The underside of a welding positioner's arm has a large opening to the drive and the cables. Spatter and dust must stay out, and a fitter lying beside the machine must be able to take the closure down alone. It carries no load; the arm is stiff without it.

Datum is the table's axis, x toward the nose. The frame it lies against runs from x = −827 to 221. It slopes down by 78 mm from the root to x = −369, is level to −194, and rises by 80 mm to the nose. The arm's side walls enclose it, 152 mm out at the root, 207 mm from −210 to 176, and 161 mm at the nose, and stand 2 mm lower than the frame.

On each side the frame has M6 threads, 10.5 mm in from the wall, at x = −808, −650, −478, −285, −130, 20 and 160.

One sheet closes the whole underside, so there is no joint across it for dust to enter. In 2 mm DC01 it weighs about 6 kg, which one person can hold up with one hand while starting a screw. The same 2 mm makes it flush with the side walls, and no edge stands out to catch a cable or a sleeve.

The sheet follows the frame with two bends, of 10° and 11°. They are shallow, but without them it would gape at both kinks.

It stays about 2 mm clear of the side walls, 1.2 to 1.5 mm where they bend and slant in to the nose, and 3 mm clear of the root and the nose. That covers the spread of a welded arm.

Fourteen holes of 6.6 mm match the M6 threads. Along each side the screws are at most 193 mm apart, close enough to hold thin sheet down. They alone don't hold the two ends: between the last of them the sheet would be free for 393 mm across the nose and 286 mm across the root. At the nose it would sag about 0.3 mm off the frame by its own weight, more if it is bowed, and let dust in. So the sheet has four more holes of 6.6 mm, at x = 209, y = ±65 and at x = −808, y = ±50. They bring the screws to within about 140 mm of each other at the nose and 100 mm at the root. The frame has no threads there yet; its designer is asked for four, M6, at the same places.

The sheet is laser cut, bent and painted; the shape needs no tool of its own.

CAD program (build123d, mm):

```python
"""Belly cover. z is zero on top of the arm's deck, 275 above the frame's underside at the root."""

import math
from build123d import *

def both_sides(places):
    """The places, then their mirror images across the x axis."""
    return [*places, *((x, -y) for x, y in reversed(places) if y)]


def between(points, x):
    """The height of a polyline at x."""
    (x0, y0), (x1, y1) = next((a, b) for a, b in zip(points, points[1:]) if x <= b[0] or b is points[-1])
    return y0 + (y1 - y0) * (x - x0) / (x1 - x0)


ARM_LENGTH = 850
SKIN = 6
SHEET = 2
SHEET_RADIUS = 2
EDGE_BREAK = 0.4  # on the edges that a hand meets, dressed by hand before painting
CLEAR = {3: 3.4, 4: 4.5, 5: 5.5, 6: 6.6, 8: 9, 10: 11, 12: 13.5, 16: 17.5}
ROOT_THICK = 23
ROOT_WIDTH = 320
ARM_ROOT = ROOT_THICK - ARM_LENGTH
ARM_KINK = -210
ARM_NOSE = 229
ARM_HALF = 215
NOSE_CHAMFER = 50
DECK_LIP = 2
DECK_EDGE = [(ARM_ROOT, ROOT_WIDTH / 2), (ARM_KINK, ARM_HALF), (ARM_NOSE - NOSE_CHAMFER, ARM_HALF), (ARM_NOSE, ARM_HALF - NOSE_CHAMFER)]
SIDE_LINE = [(x - DECK_LIP * back, y - DECK_LIP) for (x, y), back in zip(DECK_EDGE[:3], (0, 0, 0.5))]
NOSE_X = ARM_NOSE - DECK_LIP - SKIN
SIDE_END = NOSE_X + SKIN * math.sqrt(0.5)
SIDE_LINE.append((SIDE_END, SIDE_LINE[2][1] - (SIDE_END - SIDE_LINE[2][0])))
NOSE_HALF = SIDE_LINE[3][1] - SKIN * math.sqrt(0.5)
INSIDE_LINE = [*((x - SKIN * back, y - SKIN - 0.1) for (x, y), back in zip(SIDE_LINE[:3], (0, 0, 0.4))), (NOSE_X, NOSE_HALF - 0.2)]
BELLY_LINE = [(ARM_ROOT, -275), (-369, -353), (-194, -353), (NOSE_X, -273)]
BELLY_RAIL = 21
END_SCREWS = [(209, 65), (-808, 50)]  # with their mirror images, they hold the sheet down across the nose and the root
BELLY_SCREWS = both_sides([*((x, between(INSIDE_LINE, x) - BELLY_RAIL / 2) for x in (-808, -650, -478, -285, -130, 20, 160)), *END_SCREWS])


def break_edges(plate, thick, free=lambda middle: True):
    """Breaks the edges where the faces of the plate being built meet its cut sides. Here free picks the two ends; folded() breaks the long sides."""
    def square(edge):
        normals = [face.normal_at(edge @ 0.5) for face in plate.faces() if edge in face.edges()]
        return abs(normals[0].dot(normals[-1])) < 0.5 and not plate.part.is_inside(edge @ 0.5 + (normals[0] - normals[-1]) * 0.1)

    chamfer([edge for edge in plate.edges() if abs(edge.length - thick) > 0.01 and free(edge @ 0.5) and square(edge)], EDGE_BREAK)


def folded(plane, rows, thick, radius, break_near=False, break_far=False):
    """A plate bent about the plane's normal. A row (u, v, near, far) is a corner of one face and the plate's two edges there; the metal lies to the left.
    Either of those edges may be broken."""
    along, corners = plane.z_dir, [plane.from_local_coords((u, v, 0)) for u, v, _, _ in rows]
    ways = [(b - a).normalized() for a, b in zip(corners, corners[1:])]
    turns = [0, *(math.atan2(a.cross(b).dot(along), a.dot(b)) for a, b in zip(ways, ways[1:])), 0]
    radii = [radius + thick if turn > 0 else -radius for turn in turns]
    setbacks = [r * math.tan(turn / 2) for r, turn in zip(radii, turns)]
    with BuildPart() as sheet:
        for k, way in enumerate(ways):
            left, start, end = along.cross(way), corners[k] + way * setbacks[k], corners[k + 1] - way * setbacks[k + 1]
            (near, far), (next_near, next_far), length = rows[k][2:], rows[k + 1][2:], (end - start).length
            with BuildSketch(Plane(start, x_dir=way, z_dir=left)):
                Polygon((0, -far), (length, -next_far), (length, -next_near), (0, -near), align=None)
            extrude(amount=thick, dir=left)
            broken = [(near, next_near)] * break_near + [(far, next_far)] * break_far
            for first, last in broken:
                run = end - start + along * (last - first)
                reach = EDGE_BREAK * round(run.length / length)  # a mitred edge crosses the section at a slant
                with BuildSketch(Plane(start, x_dir=left, z_dir=way)):
                    with Locations((0, first), (thick, first)):
                        Polygon((EDGE_BREAK, 0), (0, reach), (-EDGE_BREAK, 0), (0, -reach), align=None)
                extrude(amount=run.length, dir=run.normalized(), mode=Mode.SUBTRACT)
            if abs(turns[k + 1]) > 1e-6:
                with BuildSketch(Plane(end, x_dir=left, z_dir=way)):
                    Polygon((0, next_near), (thick, next_near), (thick, next_far), (0, next_far), align=None)
                    for _, last in broken:
                        with Locations((0, last), (thick, last)):
                            RegularPolygon(EDGE_BREAK, 4, mode=Mode.SUBTRACT)
                revolve(axis=Axis(end + left * radii[k + 1], along * math.copysign(1, turns[k + 1])), revolution_arc=math.degrees(abs(turns[k + 1])))
    return sheet.part


def belly_rows(start, end, inset):
    """Rows of a plate that follows the belly from start to end, drawn in from the arm's sides."""
    stations = sorted({start, end, *(x for x, _ in INSIDE_LINE + BELLY_LINE if start < x < end)})
    return [(x, between(BELLY_LINE, x), inset - between(INSIDE_LINE, x), between(INSIDE_LINE, x) - inset) for x in stations]


def belly_places(places=BELLY_SCREWS):
    """The belly's screws, or other places, on the frame's underside, z pointing out of the arm."""
    slope = lambda x: between(BELLY_LINE, x + 1) - between(BELLY_LINE, x)
    return [Plane((x, y, between(BELLY_LINE, x)), x_dir=(0, 1, 0), z_dir=(slope(x), 0, -1)).location for x, y in places]


dressed = True

with BuildPart() as cover:
    add(folded(Plane.XZ, belly_rows(ARM_ROOT + 3, NOSE_X - 3, 2)[::-1], SHEET, SHEET_RADIUS, break_near=dressed, break_far=dressed))
    if dressed:
        break_edges(cover, SHEET, lambda middle: abs(middle.Y) < 1)
    with Locations(*belly_places()):
        Hole(CLEAR[6] / 2, SHEET + 1)

result = cover.part
```
